This part joins a pulley head to the end of a linear axis's beam; 600 a year. Datum: middle of the beam's lower edge, y across, z up.

Beam side: the beam is 120 × 80. Four M8 studs at y ±40, z 20 and 60 pull with 2.3 kN each, and their threads reach up to 14 past the beam's end. Two 5 mm dowels sit at y ±55, z 75.

Head side: a block 80 wide, from z 15 to 115, with M6 threads at y ±25, z 43 and 87, and 5 mm dowels at (−27, 34) and (27, 96). The head is joined on the bench, before the beam.

Two rubber stops, 20 across with M6 × 12 studs, face the carriage at y ±30, z 105. A 32 mm belt passes at z 28.7 to 33.3 and 96.7 to 101.3, pulling up to 2,585 N above. Its loose end is threaded through by hand. The load face passes over at z 122.

Both sides carry accurate hole patterns, so I mill the plate from 6061-T6 and anodise it.

It is 15 thick. The studs' threads then end inside it and never touch the head, and the M6 × 12 stop studs fit too. Since the head goes on first, its four M6 screws enter from the beam's side. Their heads sink 8 into counterbores, which leaves 7 mm of metal under them and a flush face for the beam.

The outline follows the beam, 120 wide up to z 80. Above that it narrows from 110 to 90 at z 115, which still backs both stops and stays under the load face.

Two windows, 38 × 10, give the belt 3 mm at each side. Their edges have 1.5 chamfers on both faces, so a belt end pushed through by hand doesn't catch.

The beam's dowels are pressed into this plate. The head's dowels are a slip fit here, so the two pieces can be parted again.

CAD program (build123d, mm):

```python
"""End plate. z = 0 lies on the beam's end, and y is up."""

from math import radians, tan
from build123d import *

SIDES = (-1, 1)
CLEARANCE = {4: 4.5, 5: 5.5, 6: 6.6}
COUNTERBORE = {4: 8, 5: 9, 6: 11}
DRILL_POINT = 140
BUFFER_Y, BUFFER_Z = 30, 105
BUFFER_THREAD = 6
BEAM_W = 120
BEAM_H = 80
GRID = 40
CORES = [(side * GRID, BEAM_H / 2 + level * GRID / 2) for side in SIDES for level in SIDES]
PIN_INSET = 5
PIN_PILOTS = [(side * (BEAM_W / 2 - PIN_INSET), z) for z in (BEAM_H - PIN_INSET, PIN_INSET) for side in SIDES]
BEAM_DOWELS = PIN_PILOTS[:2]
PLATE_T = 15
HEAD_SIZE = 100
AXLE_Z = 65
HEAD_SCREW = 6
HEAD_SCREW_SINK = 8
HEAD_SCREW_Y, HEAD_SCREW_RISE = 25, 22
HEAD_SCREWS = [(a * HEAD_SCREW_Y, b * HEAD_SCREW_RISE) for a in SIDES for b in SIDES]
DOWEL_D = 5
DOWEL_REAM_L = 6.5
DOWEL_DRILL_L = 7.5
DOWELS = [(-27, -31), (27, 31)]
DOWEL_PRESS_D, DOWEL_SLIP_D = DOWEL_D - 0.02, DOWEL_D + 0.05  # tight in the outer piece, a slip fit in the inner
REAM_STOCK = 0.2
PLATE_H = AXLE_Z + HEAD_SIZE / 2
PLATE_NECK_W, PLATE_TOP_W, PLATE_R = 110, 90, 5
PLATE_CORNERS = [(BEAM_W / 2, 0), (BEAM_W / 2, BEAM_H), (PLATE_NECK_W / 2, BEAM_H), (PLATE_TOP_W / 2, PLATE_H)]
BELT_WINDOW_W, BELT_WINDOW_H, BELT_WINDOW_R, BELT_WINDOW_RISE = 38, 10, 3.5, 33
BELT_LEAD_IN = 1.5  # on each edge that the belt's end passes
STUD_THREAD = 8


def point_length(d):
    return d / 2 / tan(radians(DRILL_POINT / 2))


def both_sides(half):
    """A symmetric outline from the corners of its right half, listed upward."""
    return [*half, *((-x, y) for x, y in reversed(half))]


def blind_hole(d, depth, drill, drill_depth):
    """A tapped or reamed hole below z = 0, with the drilled hole beyond it."""
    with BuildPart(mode=Mode.PRIVATE) as hole:
        with BuildSketch(Plane.XZ):
            Polygon((0, 0), (0, -drill_depth - point_length(drill)), (drill / 2, -drill_depth), (drill / 2, -depth),
                    (d / 2, -depth), (d / 2, 0), align=None)
        revolve(axis=Axis.Z)
    return hole.part


slip_hole = blind_hole(DOWEL_SLIP_D, DOWEL_REAM_L, DOWEL_D - REAM_STOCK, DOWEL_DRILL_L)
press_hole = blind_hole(DOWEL_PRESS_D, DOWEL_REAM_L, DOWEL_D - REAM_STOCK, DOWEL_DRILL_L)
with BuildPart() as plate:
    with BuildSketch() as outline:
        Polygon(*both_sides(PLATE_CORNERS), align=None)
        fillet([v for v in outline.vertices() if abs(v.X) <= PLATE_NECK_W / 2], PLATE_R)
        with Locations((0, AXLE_Z - BELT_WINDOW_RISE), (0, AXLE_Z + BELT_WINDOW_RISE)):
            RectangleRounded(BELT_WINDOW_W, BELT_WINDOW_H, BELT_WINDOW_R, mode=Mode.SUBTRACT)
    extrude(amount=PLATE_T)
    chamfer([e for face in plate.faces().filter_by(Axis.Z) for window in face.inner_wires() for e in window.edges()],
            BELT_LEAD_IN)
    with Locations(*CORES):
        Hole(STUD_THREAD / 2)
    with Locations((-BUFFER_Y, BUFFER_Z), (BUFFER_Y, BUFFER_Z)):
        Hole(BUFFER_THREAD / 2)
    with Locations(*[Pos(x, AXLE_Z + rise) * Rot(180, 0, 0) for x, rise in HEAD_SCREWS]):
        CounterBoreHole(CLEARANCE[HEAD_SCREW] / 2, COUNTERBORE[HEAD_SCREW] / 2, HEAD_SCREW_SINK)
    with Locations(*[(x, AXLE_Z + rise, PLATE_T) for x, rise in DOWELS]):
        add(slip_hole, mode=Mode.SUBTRACT)
    with Locations(*[Pos(x, y) * Rot(180, 0, 0) for x, y in BEAM_DOWELS]):
        add(press_hole, mode=Mode.SUBTRACT)

result = plate.part
```
